Cups stand on an open grid over a drip pan while they are filled. The grid has a rectangular frame of 4 mm round 304 wire and 18 equal cross members. Design the cross member.

- It lies on top of the frame's front and rear wires, whose centre lines are 192 mm apart.
- It must not reach past the frame's outside, which fits a recess in the pan.
- Members stand 32.5 mm apart. A narrow cup can rest on one alone: take 10 N, a full litre, at mid-span, without lasting bend.
- Drinks must drain past it, and it is washed daily in detergent.
- The yearly need is 54,000.

With 10 N at mid-span the bending moment is 10 × 192 / 4 = 480 N·mm. A 3 mm round wire has a section modulus of 2.65 mm³, so the stress is 181 MPa, below the 205 MPa at which even soft 304 yields. At 2.5 mm it would be 313 MPa, so 3 mm it is.

Round 304 wire sheds syrup, stands detergent and welds to the frame. Where two round wires cross they touch at a point, which suits resistance welding without filler.

The wire is straight and 196 mm long: 2 mm past each frame wire's centre line, so its ends are flush with the frame's outside. It is cut to length and passivated once the grid is welded.

CAD program (FreeCAD, mm):

```python
"""Grid wire."""

import FreeCAD as App
import Part
from FreeCAD import Vector

GRID_Y = (-3.5, 188.5)
WIRE_D = 3

length = GRID_Y[1] - GRID_Y[0] + 4

result = Part.makeCylinder(WIRE_D / 2, length, Vector(0, GRID_Y[0] - 2, 0), Vector(0, 1, 0))
Part.show(result)
```
